At the end of a lamp's arm, a pair of side plates 16 mm apart carries the lit head and clamps its tilt joint. I need the plate. Measure from the outer link's pivot, x toward the head and y up, in mm.

The pivot itself has a spacer with 6.05 mm knurled ends. The inner link's pin, with a 4.2 mm end, is at (2.3, −21.9). The tilt axis is at (48, −18): an M6 carriage bolt with a 6.4 mm square neck that must not turn, and a friction lining 23 mm across, glued to the plate's inner face and pressed with 600 N. A 4 mm stop pin stands 7.35 mm behind that axis. A cover brings a 6 mm tube at (19, −8) and a 3 mm peg at (16, −20).

Head and hand together pull up to 320 N at each pivot, shared by two plates. Yearly need: 40,000.

Each plate sees 160 N at a pivot. In 2 mm sheet with a 4.2 mm hole that is 160 / 8.4 = 19 MPa, so strength is easy and flatness under the lining matters more. I use 2 mm S355 steel, stamped and zinc plated, the same blank for both sides.

The end at the tilt axis is a full 23 mm disc, so the lining is backed to its edge. The disc runs into the arm of the plate with 1.5 mm fillets. The other two corners are 6.2 mm radii round the pivots.

A 6.6 mm square with 0.75 mm corners holds the bolt's neck. It lies close to the 4.1 mm hole for the stop pin, so the square is punched one station ahead. The spacer presses into a 6 mm hole. The cover's tube and peg pass through 6.4 and 3.2 mm holes with play.

The model, in CadQuery:

```python
"""Wrist plate."""

import math
import cadquery as cq


def polar(r, angle):
    return cq.Vector(r * math.cos(math.radians(angle)), r * math.sin(math.radians(angle)))


SPACING = 22
UPPER_SET = 96  # the way from the inner pivot to the outer one
PLATE_T = 2
EAR_R = 6.2
SPACER_HOLE = 6
AXLE_END = 4.2
UPPER_B = polar(-SPACING, UPPER_SET)
ORIGIN, TILT_AT = cq.Vector(0, 0), cq.Vector(48, -18)
TILT_STOP_R = 7.35
TILT_STOP_HOLE = 4.1
TILT_STOP = TILT_AT - cq.Vector(TILT_STOP_R, 0)
SQUARE = 6.6  # for the square neck of a DIN 603 M6 bolt
BOSS_D = 6
PEG_D = 3
SCREW_AT, PEG_AT = cq.Vector(19, -8), cq.Vector(16, -20)
FIBRE_D = 23


def ear_outline(ears):
    """The outline round circles (place, radius), taken anticlockwise."""
    ways = []
    for (a, r), (b, s) in zip(ears, ears[1:] + ears[:1]):
        d = b - a
        ways.append(math.degrees(math.atan2(d.y, d.x) - math.acos((r - s) / d.Length)))
    a, r = ears[0]
    start = a + polar(r, ways[-1])
    outline = cq.Workplane("XY").moveTo(start.x, start.y)
    for k, (a, r) in enumerate(ears):
        b, s = ears[(k + 1) % len(ears)]
        middle = ways[k - 1] + (ways[k] - ways[k - 1]) % 360 / 2
        end = b + polar(s, ways[k])
        outline = outline.threePointArc(a + polar(r, middle), a + polar(r, ways[k])).lineTo(end.x, end.y)
    return outline.close()


ears = [(ORIGIN, EAR_R), (UPPER_B, EAR_R), (TILT_AT, 7.5)]
holes = [
    (ORIGIN, SPACER_HOLE),
    (UPPER_B, AXLE_END),
    (SCREW_AT, BOSS_D + 0.4),
    (PEG_AT, PEG_D + 0.2),
    (TILT_STOP, TILT_STOP_HOLE),
]

# the two inside corners where the outline runs into the round end
corners = cq.selectors.BoxSelector(
    (TILT_AT.x - 10, TILT_AT.y - FIBRE_D / 2, 0),
    (TILT_AT.x - 4, TILT_AT.y + FIBRE_D / 2, PLATE_T),
)
plate = (
    ear_outline(ears)
    .extrude(PLATE_T)
    .union(cq.Workplane("XY", origin=TILT_AT).circle(FIBRE_D / 2).extrude(PLATE_T))
    .edges("|Z")
    .edges(corners)
    .fillet(1.5)
)

square = cq.Workplane("XY", origin=TILT_AT).rect(SQUARE, SQUARE).extrude(PLATE_T).edges("|Z").fillet(0.75)
plate = plate.cut(square)

for place, d in holes:
    plate = plate.cut(cq.Workplane("XY", origin=place).circle(d / 2).extrude(PLATE_T))

result = plate
```
